A walk-behind snow blower needs a chassis to join its 40 kg engine, snow housing, wheels and handles; 10,000 a year, in salt and wet. Taking x from the centre plane, y back from the auger axis and z from the ground (mm), the engine stands at z 345 on M10 bolts at x ±98, y 537 and 640. Housing plates 288.6 apart take M8 screws at y 412, z 150 and 305; handles bolt on at (735, 264) and (765, 316). Bearings with 27.9 mm bosses carry a drive shaft at (551.5, 240.2) and the axle at (640, 203), whose gears need true centres; a disc plate pivots at (466, 115). Belts rise ahead of y 486, a clutch cable and spring cross at y 390, z 210 and 177, and a 12 mm shift shaft leaves rearwards at x −23, z 336. M6 screws hold each bearing 28 mm either side of its axis, on a line that falls rearwards at 45° for the drive shaft and is level for the axle. M6 also holds a belt cover at (455, 323) and a bottom cover at (425, 113) and, at the rear, at x ±60, z 328, beside two cable ends at x ±100. The side at negative x alone takes the disc plate's stop at (439.5, 285) and a cable pulley at (789, 301), both M6; the plate's spring hooks into the top at x −125, y 507. The axle carries up to 1,730 N.

Everything bolts to a top or to two sides, so one folded channel, open below, does the job. It is 3 mm DC01, pierced flat, bent and powder coated. At 288 mm outside, it slips between the housing plates.

The gear centres matter most. Both bearings of a side sit in 28 mm holes in the same flat wall, so the piercing tool sets the 96 mm between them, and no bend can shift it. The axle's load presses each hole with 865/(27.9 × 3) ≈ 10 MPa. Powder 0.06 to 0.08 mm thick would close the holes to 27.88 mm or less, too tight for the 27.9 mm bosses, so all four are plugged during coating, and their bare edges are greased when the bearings go in.

The top starts at y 486, which leaves the belts a free way up. A notch in the front of each side, from z 165 to 222, passes the clutch's cable and spring. At the rear, two lips turn down from the top and stiffen its edge; the 16 mm gap between them lets the shift shaft out. The open underside lets shafts and gears go in from below.

The part in CadQuery (millimetres):

```python
"""Frame."""

from math import asin, cos, degrees, radians, sin
import cadquery as cq

SHEET = 2
PLATE = 3
CUP_Y = 372
CUP_BACK = CUP_Y + SHEET
CLEAR_6 = 6.6
CLEAR_8 = 9
AUGER_Z = 198
BEARING_BOLT = 28
CENTRES = 42.2
WORM_Z = AUGER_Z + CENTRES
FRAME_X, FRAME_Z, FRAME_LOW, FRAME_FRONT, FRAME_TOP_Y, FRAME_REAR = 141, 345, 95, 380, 486, 830
FRAME_OUT = FRAME_X + PLATE
ENGINE_Y = 492
ENGINE_BOLTS = [(x, ENGINE_Y + 45 + y) for x in (-98, 98) for y in (0, 103)]
ARM_Y = CUP_BACK + 16
ARM_CABLE_Z = 210
ARM_SPRING_Z = 177
TILT_Y = 446
TILT_T = 4
TILT_PIVOT = (466, 115)
TILT_SPRING = (507, 255)
TILT_STOP = (TILT_Y - 6.5, 285)
GUIDE = (789, 301)
DISC_Y = 480
MOUNT_SCREWS = [(412, 150), (412, 305)]
COVER_SCREW, PAN_SCREW, LIP_Z, LIP_SCREW_X, ELBOW_X = (455, 323), (425, FRAME_LOW + 18), FRAME_Z - 17, 60, 100
RING_R = 70
RING_GAP = 1.5
RING_X = 22
GROOVE_X = 45
MODULE = 2
PINION_TEETH = 18
GEAR_TEETH = 78
TYRE_R = 203
GEAR_CENTRES = MODULE * (PINION_TEETH + GEAR_TEETH) / 2
TRAIN = degrees(asin((TYRE_R - WORM_Z) / GEAR_CENTRES))
PILOT_D = 28  # plugged during coating, so that the 27.9 mm bosses still go in
SHIFT_X = RING_X - GROOVE_X
RAKE = 60
HANDLE_FOOT = (735, 264)
FOOT_BOLTS = (0, 60)
SIDES = (-1, 1)


def around(r, angle, centre=(0, 0)):
    return centre[0] + r * cos(radians(angle)), centre[1] + r * sin(radians(angle))


def pegs(plane, origin, d, points, reach=25):
    """Round cutters that reach both ways from a plane."""
    return cq.Workplane(plane, origin=origin).pushPoints(points).circle(d / 2).extrude(reach, both=True)


def across(d, *points):
    """Cutters through both side plates, at (y, z)."""
    return pegs("YZ", (0, 0, 0), d, points, reach=200)


def window(y, z0, z1, r):
    """A cutter across the machine, open to the front, with rounded corners."""
    return (
        cq.Workplane("XY", origin=(0, y / 2, (z0 + z1) / 2))
        .box(400, y, z1 - z0)
        .edges("|X")
        .fillet(r)
    )


HEX_AXIS = (DISC_Y + RING_GAP + RING_R, WORM_Z)
AXLE_AXIS = around(GEAR_CENTRES, TRAIN, HEX_AXIS)
BEARING_SCREWS = [
    around(r, angle, axis)
    for axis, angle in ((HEX_AXIS, -45), (AXLE_AXIS, 0))
    for r in (-BEARING_BOLT, BEARING_BOLT)
]
SPRING_X = TILT_T + 7.3 - FRAME_X

bend = 2 * PLATE  # outer radius; the inner one is PLATE
low = FRAME_LOW + 8
under = FRAME_Z - PLATE

# top and sides
frame = (
    cq.Workplane("XZ", origin=(0, FRAME_REAR - 12, 0))
    .moveTo(-FRAME_OUT, low)
    .vLineTo(FRAME_Z - bend)
    .tangentArcPoint((bend - FRAME_OUT, FRAME_Z), relative=False)
    .hLineTo(FRAME_OUT - bend)
    .tangentArcPoint((FRAME_OUT, FRAME_Z - bend), relative=False)
    .vLineTo(low)
    .hLineTo(FRAME_X)
    .vLineTo(under - PLATE)
    .tangentArcPoint((FRAME_X - PLATE, under), relative=False)
    .hLineTo(PLATE - FRAME_X)
    .tangentArcPoint((-FRAME_X, under - PLATE), relative=False)
    .vLineTo(low)
    .close()
    .extrude(FRAME_REAR - 12 - FRAME_FRONT)
)
frame = frame.cut(window(FRAME_TOP_Y, FRAME_Z - 10, 400, 3))
frame = frame.cut(window(ARM_Y + 12, ARM_SPRING_Z - 12, ARM_CABLE_Z + 12, 5))  # passes the auger clutch's spring and cable

# rear lips
for x0, x1 in ((20 - FRAME_X, SHIFT_X - 8), (SHIFT_X + 8, FRAME_X - 20)):
    lip = (
        cq.Workplane("YZ", origin=(x0, 0, 0))
        .moveTo(FRAME_REAR - 20, FRAME_Z)
        .hLineTo(FRAME_REAR - bend)
        .tangentArcPoint((FRAME_REAR, FRAME_Z - bend), relative=False)
        .vLineTo(LIP_Z - 11)
        .hLineTo(FRAME_REAR - PLATE)
        .vLineTo(under - PLATE)
        .tangentArcPoint((FRAME_REAR - bend, under), relative=False)
        .hLineTo(FRAME_REAR - 20)
        .close()
        .extrude(x1 - x0)
    )
    frame = frame.union(lip)

# holes
frame = (
    frame
    .cut(across(PILOT_D, HEX_AXIS, AXLE_AXIS))
    .cut(across(CLEAR_6, *BEARING_SCREWS, COVER_SCREW, PAN_SCREW, TILT_PIVOT))
    .cut(across(CLEAR_8, *MOUNT_SCREWS, *[around(s, RAKE, HANDLE_FOOT) for s in FOOT_BOLTS]))
    .cut(pegs("YZ", (-FRAME_OUT, 0, 0), CLEAR_6, [TILT_STOP, GUIDE]))
    .cut(pegs("XZ", (0, FRAME_REAR, 0), CLEAR_6, [(s * x, LIP_Z) for s in SIDES for x in (LIP_SCREW_X, ELBOW_X)]))
    .cut(pegs("XY", (0, 0, FRAME_Z), 11, ENGINE_BOLTS))
    .cut(pegs("XY", (0, 0, FRAME_Z), 4, [(SPRING_X + 5, TILT_SPRING[0])]))
)

result = frame
```
